A plier jaw presses the stud half of a 9.5 mm clothing snap against its prong ring. The part wanted is the hard backing for that stud.

Heights are measured from the jaw's flat seat.
- Jaw: a channel of 1.5 mm steel, 10 mm wide outside and 7 mm inside, with a 4.6 mm hole. The flat seat is just over 7 mm wide, and the flat behind it 6 mm; the back is open to tools.
- Working face at 8 mm, which leaves the snap its finished thickness.
- Stud: lies on its flange, head towards the jaw; the head is under 4 mm across and 2.5 mm high.
- A soft holder ring, 14.2 mm outside, rests at 4 mm. Its 10.5 mm bore must be stretched by 0.5 mm to stay on. Above 8 mm its lip is about 9.25 mm inside, and the working face must pass through it.
- The lip must be free to sink 1 mm.
- Force: 625 N.
- Damp hands, white fabric; 200,000 a year.

Every interface is round and on one axis, so this is a cold-headed part in C10C steel, nickel plated. The steel stays soft enough for its own shank to be riveted.

From the jaw upwards:
- A 4.5 mm shank passes through the jaw and is spread to 6 mm behind it.
- A 12.5 mm body, 4 mm high, spreads the load on the seat and gives the holder ring its shoulder.
- An 11 mm nose stretches the ring's bore by 0.5 mm. It ends at 6.8 mm, 1.2 mm below the lip, so the lip can sink.
- A 9.2 mm face at 8 mm passes inside the lip.

The recess for the stud's head is 4.5 mm across and 3 mm deep. Less the rounded edges, about 40 mm² of face remains: 625 / 40 = 16 MPa, so hardening isn't needed for an evenly seated snap.

The part in OpenSCAD (millimetres):

```openscad
// Stud die.

$fn = 96;

SHEET = 1.5;
SNAP_D = 9.5;
DIE_D = 12.5;
DIE_SHOULDER = 4;
DIE_EDGE = 0.3;
DIE_NOSE_D = 11;  // knurled, for the holder ring
DIE_STEP = 6.8;
DIE_FACE_D = SNAP_D - 0.3;  // the face passes inside the ring's lip, so the steel takes the squeeze
DIE_FACE = 8;
DIE_SHANK_D = 4.5;
DIE_UPSET = [6, 1.4];  // diameter, height
RECESS_D = 4.5;  // clears the stud's head
RECESS_DEPTH = 3;
STUD_SEAT = [
    [RECESS_D / 2, DIE_FACE, DIE_EDGE],
    [RECESS_D / 2, DIE_FACE - RECESS_DEPTH, 0.5],
    [0, DIE_FACE - RECESS_DEPTH, 0]
];

ARC_STEPS = 8;  // segments per fillet
eps = 0.01;

function xy(p) = [p[0], p[1]];
function unit(v) = v / norm(v);

// Outline through square corners, each given as [r, z, fillet].
function rounded(corners) = [
    for (i = [0 : len(corners) - 1])
        let (
            n = len(corners),
            p = xy(corners[i]),
            radius = corners[i][2],
            u = unit(xy(corners[(i + n - 1) % n]) - p),
            v = unit(xy(corners[(i + 1) % n]) - p),
            centre = p + radius * (u + v)
        )
        for (k = [0 : radius > 0 ? ARC_STEPS : 0])
            let (a = 90 * k / ARC_STEPS)
            centre - radius * (v * cos(a) + u * sin(a))
];

// A die with its base on z = 0; seat: its working face from the rim to the axis, as [r, z, fillet].
module die_body(seat, shank) {
    body = DIE_D / 2;
    nose = DIE_NOSE_D / 2;
    face = DIE_FACE_D / 2;
    pin = DIE_SHANK_D / 2;
    corners = concat([
        [0, -shank, 0],
        [pin, -shank, 0],
        [pin, 0, 0],
        [body, 0, DIE_EDGE],
        [body, DIE_SHOULDER, DIE_EDGE],
        [nose, DIE_SHOULDER, 0],
        [nose, DIE_STEP, 0.5],
        [face, DIE_STEP, 0.2],
        [face, DIE_FACE, 0.2]
    ], seat);
    rotate_extrude()
        polygon(rounded(corners));
}

module upset() {
    r = DIE_UPSET[0] / 2;
    h = DIE_UPSET[1];
    translate([0, 0, -SHEET])
        rotate_extrude()
            polygon(rounded([[0, -h, 0], [r, -h, h / 2], [r, 0, 0], [0, 0, 0]]));
}

union() {
    die_body(STUD_SEAT, SHEET + eps);  // the shank runs into the upset
    upset();
}
```
